In a soft robot hand, four air bellows tilt this plate about a universal joint, and the palm is built on it. Three are needed a year. The datum is the plate's centre, Y toward the thumb and Z out of the back of the hand.

Wrist side:
- bellows stems 4.9 mm across and 4 mm long, grooved to 3.9 mm over a width of 1.2 mm at mid-length, at Y ±12.7, Z ±13.8; each pushes with 68 N and must come out for repair
- the joint's yoke, 13 x 7 mm, with M2 threads at Y ±3; it holds the plate back
- four 0.8 mm stop cords at 24.3 mm radius on the Y and Z axes, 80 N each

Palm side:
- two blocks with M3 threads at Y ±4, Z 10 and Y ±18, Z 8
- a frame foot held by an M3 screw at Y -6.5, Z -15

Eleven 3 mm hoses pass through in up to two layers, between 6.9 and 21.6 mm either side of centre, and most of them slide as the wrist bends.

The bellows push at the edge and the yoke holds the middle, so the plate is bent like a beam. I mill it from 4 mm aluminium, 54 mm across, and anodise it. Two bellows bring 136 N x 13.8 mm over the 15 mm of width left between hose lanes, screw holes and cord eyes, which stays under 60 MPa with the countersinks taken off.

Each lane runs from 6.4 to 22 mm off centre and is 6.8 mm high. Two layers of hose then have 0.8 mm of play, and 0.6 mm chamfers keep the edges off them.

The stems slip into reamed 5 mm holes. An M2 set screw with a 1 mm dog point enters each groove from the rim, so a bellows comes out without breaking a bond. The block screws are countersunk from the wrist side and the yoke screws from the palm side. Each cord has a 1.5 mm eye that meets a 1.4 mm hole from the rim, through which it is threaded.

The part in CadQuery (millimetres):

```python
"""Front wrist plate. The origin is in the middle of its wrist side, with X toward the palm."""

import math
import cadquery as cq

PLATE_T = 4
PLATE_D = 54
BELLOWS_Y, BELLOWS_Z = 12.7, 13.8  # between the upper and the lower pair, two layers of hoses have 2.2 of play
BELLOWS_AT = [(y * BELLOWS_Y, z * BELLOWS_Z) for y, z in ((1, 1), (-1, 1), (-1, -1), (1, -1))]
LANE_FROM, LANE_TO, LANE_W, LANE_CHAMFER = 6.4, 22, 6.8, 0.6
YOKE_SCREW = 3
WRIST_STEM_D = 5
STEM_GROOVE_D = 3.9
EYE_R = 24.3
EYE_D = 1.5
EYE_ANGLES = range(0, 360, 90)
EYE_MOUTH = 1.4
BLOCK_SCREWS = [(4, 10), (18, 8)]
FRAME_Z = -15
FOOT_SCREW = (-6.5, FRAME_Z)


def radial(angle):
    return math.cos(math.radians(angle)), math.sin(math.radians(angle))


def rim_hole(angle, d, depth):
    """A hole from the middle of the rim toward the plate's axis."""
    y, z = radial(angle)
    rim = cq.Plane(origin=(PLATE_T / 2, y * PLATE_D / 2, z * PLATE_D / 2), xDir=(1, 0, 0), normal=(0, y, z))
    return cq.Workplane(rim).circle(d / 2).extrude(-depth)


BELLOWS_R = math.hypot(BELLOWS_Y, BELLOWS_Z)
EYES_AT = [(EYE_R * y, EYE_R * z) for y, z in map(radial, EYE_ANGLES)]

# the digits' hoses slide in these lanes, over chamfered and tumbled edges
lanes = (
    cq.Workplane("YZ")
    .pushPoints([(s * (LANE_FROM + LANE_TO) / 2, 0) for s in (-1, 1)])
    .rect(LANE_TO - LANE_FROM, LANE_W)
    .extrude(PLATE_T)
    .edges("|X")
    .fillet(2.1)
)
plate = (
    cq.Workplane("YZ")
    .circle(PLATE_D / 2)
    .extrude(PLATE_T)
    .cut(lanes)
    .faces("|X")
    .edges()
    .filter(lambda e: e.Length() < PLATE_D)  # all but the rim
    .chamfer(LANE_CHAMFER)
)

palm_side = cq.Workplane("YZ", origin=(PLATE_T, 0, 0))
wrist_side = cq.Workplane("ZY")
plate = (
    plate.copyWorkplane(palm_side)
    .pushPoints(EYES_AT)
    .hole(EYE_D)
    .copyWorkplane(palm_side)
    .pushPoints(BELLOWS_AT)
    .hole(WRIST_STEM_D)
    .copyWorkplane(palm_side)
    .pushPoints([(s * YOKE_SCREW, 0) for s in (-1, 1)])
    .cskHole(2.2, 4.5, 90)
    .copyWorkplane(wrist_side)
    .pushPoints([(z, s * y) for s in (-1, 1) for y, z in BLOCK_SCREWS])
    .cskHole(3.2, 6.75, 90)
    .copyWorkplane(palm_side)
    .pushPoints([FOOT_SCREW])
    .hole(3)
)

for angle in EYE_ANGLES:
    plate = plate.cut(rim_hole(angle, EYE_MOUTH, PLATE_D / 2 - EYE_R))
for y, z in BELLOWS_AT:
    plate = plate.cut(rim_hole(math.degrees(math.atan2(z, y)), 2, (PLATE_D - STEM_GROOVE_D) / 2 - BELLOWS_R))

result = plate
```
